- Gear case at a pool robot's front right corner; it also carries a roller's outer end.
- Datum: input gear's axis, and the joint with the flat cover that closes the case. Depths run from there toward the robot's middle.
- Along the arm: idler at 40, brush gear at 84. Teeth 18, 22, 22, module 2, depth 3.5 to 11.5.
- Input and brush gears have 15.7 to 16 mm journals, with shoulders at depths 0.3 and 14.7. The idler turns on a fixed 6 mm pin.
- Roller: its hub has a 29/25 mm ring ending at depth 22.8; its fins come to 18.5.
- Chassis wall outside the cover: 4 mm holes at 17 along, 19.6 to each side. The cover has further holes at 62 along, 19.6 to each side, in 9.2 mm cups that reach into the case to depth 2.7.
- 100 N at the brush axis if the robot rests on its front.
- Flooded, sandy water. 20,000 a year.

The arm is a cantilever that must also hold gear centres, so I mould it in glass-filled nylon, as an open tray that draws straight off its core.

The outline is a slot of 27.2 mm radius about the end axes. With 2.3 mm walls it clears the larger gears' 24 mm tip radius by about 0.8 mm. The back is 2.5 mm thick and ends at depth 17.5, 1 mm from the roller's fins.

From the chassis holes, 100 N acts at 67 mm, or 6.7 N m. The 54 mm deep channel has a section modulus near 2,900 mm³, so the stress is about 2 MPa.

Bores of 16.3 mm take the journals, with 0.3 mm free at each shoulder, or 0.6 mm of end play. A boss holds the idler's pin in a tight 5.95 mm blind hole. Four screw posts stand at the given holes. On the back a 29 mm collar faces the ring of the roller's hub across 0.3 mm, which keeps coarse grit from the bearing.

The model, in CadQuery:

```python
"""Right front arm: a gear case that carries a roller's outer end.

Drawn in its place in the robot: x to the right from the middle, y ahead, z up from the floor.
The joint with the cover is at x = 142.5, and depth runs toward -x; the input gear's axis is at y = 113.5, z = 61.6."""

import math
import cadquery as cq

DRAFT = 0.6
LEAN = math.tan(math.radians(DRAFT))
THIN_BLEND = 1.2
PILOT = {2.9: 2.3, 3.5: 2.8}  # cored holes for thread-forming screws
BOSS = {2.9: 6, 3.5: 7.2}
WHEEL_AXIS = (74, 76)
BRUSH_AXIS = (196, 46)
MODULE = 2
RING_TEETH, PINION_TEETH, BRUSH_TEETH = 60, 18, 22
ARM_GEAR_X = 131
RING_SPAN = MODULE * (RING_TEETH - PINION_TEETH) / 2
IDLER_SPAN = MODULE * (PINION_TEETH + BRUSH_TEETH) / 2
ARM_SPAN = IDLER_SPAN + MODULE * BRUSH_TEETH
REACH = math.dist(WHEEL_AXIS, BRUSH_AXIS)
TAKE_OFF_ANGLE = -math.degrees(math.asin((WHEEL_AXIS[1] - BRUSH_AXIS[1]) / REACH) + math.acos((RING_SPAN**2 + REACH**2 - ARM_SPAN**2) / (2 * RING_SPAN * REACH)))
TAKE_OFF_AXIS = (WHEEL_AXIS[0] + RING_SPAN * math.cos(math.radians(TAKE_OFF_ANGLE)), WHEEL_AXIS[1] + RING_SPAN * math.sin(math.radians(TAKE_OFF_ANGLE)))
ARM_ANGLE = math.degrees(math.atan2(BRUSH_AXIS[1] - TAKE_OFF_AXIS[1], BRUSH_AXIS[0] - TAKE_OFF_AXIS[0]))
ARM_X, ARM_JOINT, ARM_END, ARM_R, JOURNAL_D = 125, 142.5, 145, 27.2, 16
FRONT_BARREL = (12, 118)
HUB_NOSE = 1.7


def on_arm(along, across):
    """(y, z) of a point on a front arm, from its input gear."""
    a = math.radians(ARM_ANGLE)
    return TAKE_OFF_AXIS[0] + along * math.cos(a) - across * math.sin(a), TAKE_OFF_AXIS[1] + along * math.sin(a) + across * math.cos(a)


ARM_BOLTS = [(s, t) for s in (17, 62) for t in (19.6, -19.6)]
IDLER_AXIS = on_arm(IDLER_SPAN, 0)


def post(root, tip, axis, d):
    """A drafted post along x, d across at its tip."""
    length = abs(tip - root)
    way = cq.Vector(math.copysign(1, tip - root), 0, 0)
    return cq.Solid.makeCone(d / 2 + length * LEAN, d / 2, length, cq.Vector(root, *axis), way)


def bore(mouth, end, axis, d):
    """A cored hole, d across at its mouth."""
    return post(mouth, end, axis, d - 2 * abs(end - mouth) * LEAN)


def arm_block(depth, grow=0):
    """The arm's drafted outline, from the joint to that depth."""
    a = math.radians(ARM_ANGLE)
    joint = cq.Plane(
        origin=(ARM_JOINT, *on_arm(ARM_SPAN / 2, 0)),
        xDir=(0, math.cos(a), math.sin(a)),
        normal=(-1, 0, 0),
    )
    width = 2 * (ARM_R + grow)
    return cq.Workplane(joint).slot2D(ARM_SPAN + width, width).extrude(depth, taper=DRAFT)


cavity = arm_block(ARM_JOINT - ARM_X - 2.5, -2.3).faces("<X").edges().fillet(THIN_BLEND)
arm = arm_block(ARM_JOINT - ARM_X).cut(cavity)

# Screw bosses, each tied to the wall by a thin post
for (along, t), top, screw, depth in zip(
    ARM_BOLTS,
    (ARM_JOINT, ARM_JOINT, ARM_END - 5.2, ARM_END - 5.2),
    (3.5, 3.5, 2.9, 2.9),
    (15, 15, 12.3, 12.3),
):
    axis = on_arm(along, t)
    arm = (
        arm.union(post(ARM_X + 1, top, axis, BOSS[screw]))
        .union(post(ARM_X + 1, top, on_arm(along, t * 1.22), 4))
        .cut(bore(top, top - depth, axis, PILOT[screw]))
    )

# Idler's boss and the roller's hub
arm = (
    arm.union(post(ARM_X + 1, ARM_GEAR_X - 1, IDLER_AXIS, 11))
    .union(post(ARM_X + 1, FRONT_BARREL[1] + HUB_NOSE + 0.3, BRUSH_AXIS, 29))
    .cut(post(110, ARM_X, BRUSH_AXIS, 24.4))
)

# Journals and the idler's pin
journals = (
    cq.Workplane("YZ", origin=(110, 0, 0))
    .pushPoints([TAKE_OFF_AXIS, BRUSH_AXIS])
    .circle((JOURNAL_D + 0.3) / 2)
    .extrude(40)
)
pin = cq.Workplane("YZ", origin=(ARM_X + 1.5, *IDLER_AXIS)).circle(5.95 / 2).extrude(20)

result = arm.cut(journals).cut(pin)
```
